A robot's turret turns on a slewing ring that this piece holds above the deck. With the deck's top as zero and the turret's axis as centre: the deck has a 170.4 mm hole; the ring, 210 mm across and 25 mm high, rests at 75 mm and is held by twelve M8 screws on 187 mm, which go down into the deck. A flat cover of 216 mm closes the top at 100 mm. An 88 mm spindle turns inside. Beside it a gearbox comes within 112.7 mm of the axis. Mechanics want to look in below the ring, midway between two screws, through a port with a 58 mm cover on six M4 screws on 46 mm. The loaded arm tilts it with 1.07 kN m. It stands in the rain. Ten are made a year.

The ring needs a stiff, true seat, and the tilting moment is modest: 4 × 1,073 / (12 × 0.187) puts 1.9 kN on the worst screw. A drum turned from thick 6061 tube does this. Its 160 mm bore clears the spindle, and its 216 mm outside matches the cover and stays 4.7 mm off the gearbox.

A 4 mm spigot of 170 mm centres it in the deck. At the top a recess of 210.1 mm takes the ring to its full height, so a 3 mm rim shields it from water and the cover lies flat on both. The screws pass through 9 mm holes along the whole wall.

For the port, a 60 mm flat is milled 104 mm from the axis, with a 24 mm hole. Its M4 threads are only 6 mm deep, because two ring screws stand close behind them.

The model, in OpenSCAD:

```openscad
// Pedestal. Its rim encloses the slewing ring.

$fn = 96;

HULL_TOP = 440;
DECK_T = 15;
DECK_TOP = HULL_TOP + DECK_T;
PEDESTAL_D = 216;
RING_Z = 530;
RING_PCD = 187;
RING_H = 25;
PITCH = 0.7;      // M4
TAP_DRILL = 3.3;  // M4
CLEAR = 9;        // M8

PORT = [104, 0, 37];
PORT_D = 58;
PORT_ANGLE = 165;
PORT_SCREWS_PCD = 46;

top = RING_Z - DECK_TOP;
spigot_d = 170;
spigot_h = 4;
bore_d = 160;
seat_d = 210.1;
edge = 0.5;
eps = 0.01;

module circle_of(pcd, count, start = 0) {
    for (k = [0 : count - 1])
        rotate([0, 0, start + 360 * k / count])
            translate([pcd / 2, 0, 0])
                children();
}

// Half the section of the turned piece; square edges are broken.
module half_section() {
    bore = bore_d / 2;
    spigot = spigot_d / 2;
    outer = PEDESTAL_D / 2;
    seat = seat_d / 2;
    rim = top + RING_H;
    polygon([
        [bore + edge, -spigot_h],
        [spigot - edge, -spigot_h], [spigot, -spigot_h + edge],
        [spigot, 0],
        [outer - edge, 0], [outer, edge],
        [outer, rim - edge], [outer - edge, rim],
        [seat + edge, rim], [seat, rim - edge],
        [seat, top],
        [bore + edge, top], [bore, top - edge],
        [bore, -spigot_h + edge]
    ]);
}

module drilled(d, depth) {
    translate([0, 0, -depth])
        cylinder(d = d, h = depth + eps);
}

// Blind threads; the tap drill runs three pitches deeper and ends in its point.
module tapped(d, depth) {
    r = TAP_DRILL / 2;
    deep = depth + 3 * PITCH;
    rotate_extrude()
        polygon([
            [0, eps], [d / 2, eps], [d / 2, -depth],
            [r, -depth], [r, -deep], [0, -deep - r * tan(31)]
        ]);
}

difference() {
    rotate_extrude($fn = 360)
        half_section();

    circle_of(RING_PCD, 12, -PORT_ANGLE)
        translate([0, 0, -eps])
            cylinder(d = CLEAR, h = top + 2 * eps);

    translate(PORT) rotate([0, 90, 0]) {
        translate([0, 0, 5])
            drilled(PORT_D + 2, 5);
        drilled(24, 28);  // inspection port under the slewing ring
        circle_of(PORT_SCREWS_PCD, 6)
            tapped(4, 6);
    }
}
```
